Each lift boom of our drone hangs under a wing and comes off for transport. Design the left piece between them; it stays on the wing.

Datum: the boom's axis, and the wing's spar for y (aft). The boom is a rounded 43 x 44 mm section; openings in its top will follow your piece. The wing's underside is about 42 mm above the axis at y -54 and 40 mm at y 80, where it has M4 threads.

The boom rises, then slides 15 mm aft onto a lock housing (29 x 18 x 7 mm, front face at y -25, z -3 to 15) and a socket in rubber (26 x 18 x 13 mm, front face at y 22, z -6). Two M4 thumb screws then clamp it from below, at y -42 and 105. The lock's 8 x 3 mm stem goes up at y -20, cables at y 51. Two 2.2 x 13 tapping screws hold the housing from its front, 10.7 mm to each side of the axis at z 6; the boom's 5 mm stud comes 6 mm out of its back at z 9.

Rotors at y -255 and 315 each lift up to 68 N. A right-hand boom mustn't fit. 80 a year.

The boom has to sit without play, so the piece is a cradle: its underside matches the boom's top to 0.1 mm, and the thumb screws pull the two together. It is 202 mm long, because length resists the prying of a single rotor. The front one pries hardest: it puts 68 x 179 / 156 = 78 N on the farther wing screw.

Sintered PA12 allows a hollow body, 32 mm wide with rounded ends, whose top follows the wing. Sintering alone holds only some 0.3 mm, so the cradle's underside and the boom's top get 0.5 mm to spare and are milled to size. The outer wall is 0.95 mm and the cradle's floor 1.4 mm. Loads go through posts at the four screws, joined by webs of 2 and 3 mm. The thumb screws turn in brass inserts, since they are used at every rigging. The wing screws' heads are sunk above the boom.

Two lugs hang into the boom, one behind the lock housing and one round the socket. A small tab, 9 mm outboard of the axis, meets solid wall on a right-hand boom and keeps it from rising. Slots let the stem and cables through.

The model, in CadQuery:

```python
"""Left pylon."""

import math
import cadquery as cq

BOOM_Z = 290  # boom axes, low enough for the flaps to go down over them
WING_Z = 340  # chord plane of the wing, at the spar
WING_INCIDENCE = 3
BOND = 0.18  # bond line under a formed skin, and in a seat that stays as it is sintered
FIT = 0.1  # bond line or play between cut pieces, and in a sintered seat that is milled to size
PLATE = 3
WALL = 0.95
ROOT_X, KINK_X = 132, 472
WING_LE = 533
WING_TE, WING_TE_SWEEP = 833, -4  # at the centreline
FLAP_CHORD = 47
WING_FOIL = (0.13, 0.03, 10.5, -2.8)  # thickness, camber, upper and lower surface at the hinge line
SPAR_Y = 628
SPAR_Z = 6
PILOT_D = 1.7  # for the 2.2 screws
LOCK_W = 29
LOCK_Y = (-12, 6)
LOCK_T = 7
LOCK_FLOOR = 3.7
STEM_W = 8
LOCK_SCREWS = (10.7, -3)
LOCK_BACK = 9.5
STUD_D = 5
POWER_PLUG = (24, 16, 13)
COLLAR = 1  # rubber round the plug's socket, in which this floats by half as much each way
BOOM_X, ROTOR_Y = 408, (373, 943)
BOOM_W = 43
BOOM_H = 44
BOOM_FULL = 3.2
ARM_L = 172
BUTTON_Y, BOOM_PLUG_Y = 608, 650
CLAMP_Y = (586, 733)
BOOM_KEY, BOOM_KEY_AT = (4, 8, 6), (9, 710)  # a tab that lies outboard: on the wrong wing the boom can't rise to its lock and socket
BOOM_STUD_Z = 9
BOOM_PLUG_Z = -6
RISER_Y = 679
PYLON_Y = (552, 754)
PYLON_W = 32
PYLON_SCREW_Y = (574, 708)
PYLON_GRIP = 4.5
PYLON_TOP, CRADLE_T = 47, 1.4  # before it is fitted to the wing's lower surface; its floor


def tan(degrees):
    return math.tan(math.radians(degrees))


def cos(degrees):
    return math.cos(math.radians(degrees))


def sin(degrees):
    return math.sin(math.radians(degrees))


def about(size, middle=0):
    return middle - size / 2, middle + size / 2


def middle(span):
    return (span[0] + span[1]) / 2


def block(xs, ys, zs, at="XY"):
    """A block between these limits."""
    return (
        cq.Workplane(at)
        .workplane(offset=zs[0])
        .moveTo(middle(xs), middle(ys))
        .rect(xs[1] - xs[0], ys[1] - ys[0])
        .extrude(zs[1] - zs[0])
    )


def boss(d, zs, points, at="XY"):
    """Rounds along the z of a plane."""
    return cq.Workplane(at).workplane(offset=zs[0]).pushPoints(points).circle(d / 2).extrude(zs[1] - zs[0])


def blend(rows, at):
    """The row at a place between the given rows, on curves that never overshoot them."""
    rates = [[(v - u) / (b[0] - a[0]) for u, v in zip(a, b)] for a, b in zip(rows, rows[1:])]
    slopes = [rates[0], *([2 * p * q / (p + q) if p * q > 0 else 0 for p, q in zip(a, b)] for a, b in zip(rates, rates[1:])), rates[-1]]
    k = min(max(sum(row[0] <= at for row in rows) - 1, 0), len(rows) - 2)
    h = rows[k + 1][0] - rows[k][0]
    t = (at - rows[k][0]) / h
    return [(1 + 2 * t) * (1 - t) ** 2 * a + t * (1 - t) ** 2 * h * p + t * t * (3 - 2 * t) * b + t * t * (t - 1) * h * q
            for a, b, p, q in zip(rows[k], rows[k + 1], slopes[k], slopes[k + 1])][1:]


def arch(y, half, rise, full):
    """Half of a full oval across the fuselage's direction, from +x over the crown to -x."""
    def point(angle):
        reach = (abs(cos(angle)) ** full + abs(sin(angle)) ** full) ** (-1 / full)
        return cq.Vector(half * reach * cos(angle), y, rise * reach * sin(angle))

    step = rise * math.pi / 20
    ways = [cq.Vector(0, 0, way * step) for way in (1, -1)]
    return cq.Edge.makeSpline([point(9 * k) for k in range(21)], tangents=ways, parameters=list(range(21)), scale=False)


def boom_prism(ys, inset=0):
    half, rise = BOOM_W / 2 - inset, BOOM_H / 2 - inset
    section = cq.Wire.assembleEdges([arch(ys[0], half, rise, BOOM_FULL), arch(ys[0], half, -rise, BOOM_FULL)])
    return cq.Solid.extrudeLinear(section, [], cq.Vector(0, ys[1] - ys[0], 0))


def foil_points(nose, hinge, foil, side, inset=0):
    """Stations and heights of one surface of a four-digit aerofoil, from its nose to the hinge line."""
    thick, camber, *at_hinge = foil
    chord = hinge - nose + FLAP_CHORD
    last = 1 - FLAP_CHORD / chord

    def plain(u):
        half = 5 * thick * (0.2969 * math.sqrt(u) - 0.126 * u - 0.3516 * u**2 + 0.2843 * u**3 - 0.1015 * u**4)
        mean = camber * (1 - ((u - 0.4) / (0.4 if u < 0.4 else 0.6)) ** 2)
        return chord * (mean + side * half)

    def height(u):
        return plain(u) + (at_hinge[side < 0] - plain(last)) * (u / last) ** 2

    points = [(nose + inset, 0)]
    for k in range(1, 15):
        u = last * (k / 14) ** 2
        lean = math.atan((height(u + 1e-6) - height(u)) / (1e-6 * chord))
        points.append((nose + u * chord + side * inset * math.sin(lean) * (k < 14), height(u) - side * inset * math.cos(lean)))
    return points


def foil_edge(points):
    """A surface of an aerofoil through its points, square to the chord at the nose."""
    chord = (points[-1] - points[0]).normalized()
    first = points[1] - points[0]
    ways = [first - chord * first.dot(chord), (points[-1] - points[-2]) * 1.5 - (points[-2] - points[-3]) * 0.5]
    return cq.Edge.makeSpline(points, tangents=ways, parameters=list(range(len(points))), scale=False)


def wing_te(x):
    return WING_TE + x * tan(WING_TE_SWEEP)


def wing_points(x, side, inset=0):
    """One surface of the wing at x: straight rulings from the root to the kink."""
    ends = (ROOT_X, KINK_X)
    a, b = ([cq.Vector(e, *p) for p in foil_points(WING_LE, wing_te(e) - FLAP_CHORD, WING_FOIL, side, inset)] for e in ends)
    return [p + (q - p) * ((x - ends[0]) / (ends[1] - ends[0])) for p, q in zip(a, b)]


def wing_section(x, inset=0):
    """The wing's aerofoil, cut off at the hinge line."""
    upper, lower = wing_points(x, 1, inset), wing_points(x, -1, inset)
    return cq.Wire.assembleEdges([foil_edge(upper), cq.Edge.makeLine(upper[-1], lower[-1]), foil_edge(lower)])


def wing_core(xs, inset):
    """The room between the skins."""
    return cq.Solid.makeLoft([wing_section(x, inset) for x in xs], True)


# the wing is turned nose up about a line along its span
WING = (
    cq.Location((0, 0, WING_Z))
    * cq.Location((0, SPAR_Y, SPAR_Z), (1, 0, 0), -WING_INCIDENCE)
    * cq.Location((0, -SPAR_Y, -SPAR_Z))
)
WING_IN_BOOM = cq.Location((-BOOM_X, 0, -BOOM_Z)) * WING


def aftward(y, z=0, x=0):
    """A plane whose z points aft and whose y points up."""
    return cq.Plane(origin=(x, y, z), xDir=(-1, 0, 0), normal=(0, 1, 0))


def over_boom(y, side):
    """Height of the wing's upper or lower surface over the boom's axis, which lies level."""
    points = [(WING_IN_BOOM * cq.Location(p)).toTuple()[0] for p in wing_points(BOOM_X, side)]
    return blend([p[1:] for p in points], y)[0]


BOOM_LOCK = aftward(BUTTON_Y - (LOCK_FLOOR + LOCK_T) / 2, BOOM_STUD_Z)
BOOM_PLUG = aftward(BOOM_PLUG_Y, BOOM_PLUG_Z)
PYLON_SEATS = [over_boom(y, -1) for y in PYLON_SCREW_Y]  # where pylon and boom rib meet, through the skin
BOOM_Y = (ROTOR_Y[0] + ARM_L, ROTOR_Y[1] - ARM_L)


def pylon_outline(inset=0):
    ends = (PYLON_Y[0] + 14, PYLON_Y[1] - 20)
    half = PYLON_W / 2 - inset
    return (
        cq.Workplane("XY", origin=(0, 0, BOOM_H / 2 - 4))
        .moveTo(-half, ends[1])
        .lineTo(-half, ends[0])
        .ellipseArc(half, ends[0] - PYLON_Y[0] - inset, 180, 360)
        .lineTo(half, ends[1])
        .ellipseArc(half, PYLON_Y[1] - ends[1] - inset, 0, 180)
        .close()
    )


def make_left_pylon():
    """The hollow cradle under the wing. The boom goes up over its lugs and aft onto lock and socket, and two screws then clamp it. x (outboard) and z count from the boom's axis, but y is the aircraft's station, with the spar at 628."""
    floor, height = BOOM_H / 2 + FIT, PYLON_TOP - BOOM_H / 2 + 4
    clamps = [(0, y) for y in CLAMP_Y]

    room = (
        pylon_outline(WALL)
        .extrude(height)
        .cut(boom_prism(BOOM_Y, -FIT - CRADLE_T))
        .cut(boss(11.5, (0, PYLON_TOP), [(0, y) for y in PYLON_SCREW_Y]))
        .cut(boss(10, (0, floor + 11), clamps))
    )
    for y in CLAMP_Y:
        room = room.cut(block(about(PYLON_W), about(2, y), (0, PYLON_TOP)))
    for ys in zip(PYLON_SCREW_Y, CLAMP_Y):
        room = room.cut(block(about(3), ys, (0, PYLON_TOP)))

    pylon = (
        pylon_outline()
        .extrude(height)
        .cut(room)
        .cut(wing_core(about(60, BOOM_X), -0.05).moved(WING_IN_BOOM))
        .cut(boom_prism(BOOM_Y, -FIT))
    )

    top = floor + 0.4
    lock_zs = (LOCK_T, LOCK_T + LOCK_BACK)
    w, h, depth = POWER_PLUG
    pylon = (
        pylon
        .union(block(about(LOCK_W - 8), (0, top - BOOM_STUD_Z), lock_zs, BOOM_LOCK))
        .union(block(about(LOCK_W), LOCK_Y, lock_zs, BOOM_LOCK))
        .union(block(about(LOCK_W - 8), (0, top - BOOM_PLUG_Z), (0, 3), BOOM_PLUG))
        .union(block(about(3), (0, top - BOOM_PLUG_Z), (0, depth + 1.5), BOOM_PLUG))
        .union(block(about(LOCK_W), about(h + 2 * COLLAR + 3), (0, depth + 1.5), BOOM_PLUG))
        .union(block(about(BOOM_KEY[0], BOOM_KEY_AT[0]), about(BOOM_KEY[1], BOOM_KEY_AT[1]), (floor - BOOM_KEY[2], top)))
    )

    # holes of the lock
    hole_zs = (LOCK_T, LOCK_T + LOCK_BACK + 1)
    screws = [(x, LOCK_SCREWS[1]) for x in (LOCK_SCREWS[0], -LOCK_SCREWS[0])]
    pylon = pylon.cut(boss(STUD_D + 0.5, hole_zs, [(0, 0)], BOOM_LOCK)).cut(boss(PILOT_D, hole_zs, screws, BOOM_LOCK))

    # the seat of the socket in its collar, and the way for its wires behind it
    play = 2 * (BOND + COLLAR)
    pylon = (
        pylon
        .cut(block(about(w + play), about(h + play), (-4, depth), BOOM_PLUG))
        .cut(block(about(w - 2), about(h - 1.6), (0, depth + 8), BOOM_PLUG))
    )

    pylon = (
        pylon
        .cut(block(about(STEM_W + 0.6), about(PLATE + 0.3, BUTTON_Y), (0, 50)))
        .cut(block(about(22), about(20, RISER_Y), (0, 50)))
    )
    for y, z in zip(PYLON_SCREW_Y, PYLON_SEATS):
        pylon = (
            pylon
            .cut(boss(9, (z, 50), [(0, y)]))
            .union(boss(8.4, (z - 2, z), [(0, y)]))
            .cut(boss(4.5, (0, 50), [(0, y)]))
            .cut(boss(8.2, (0, z - PYLON_GRIP), [(0, y)]))
        )
    return pylon.cut(boss(5, (0, floor + 9), clamps))  # M4 insert


result = make_left_pylon()
```
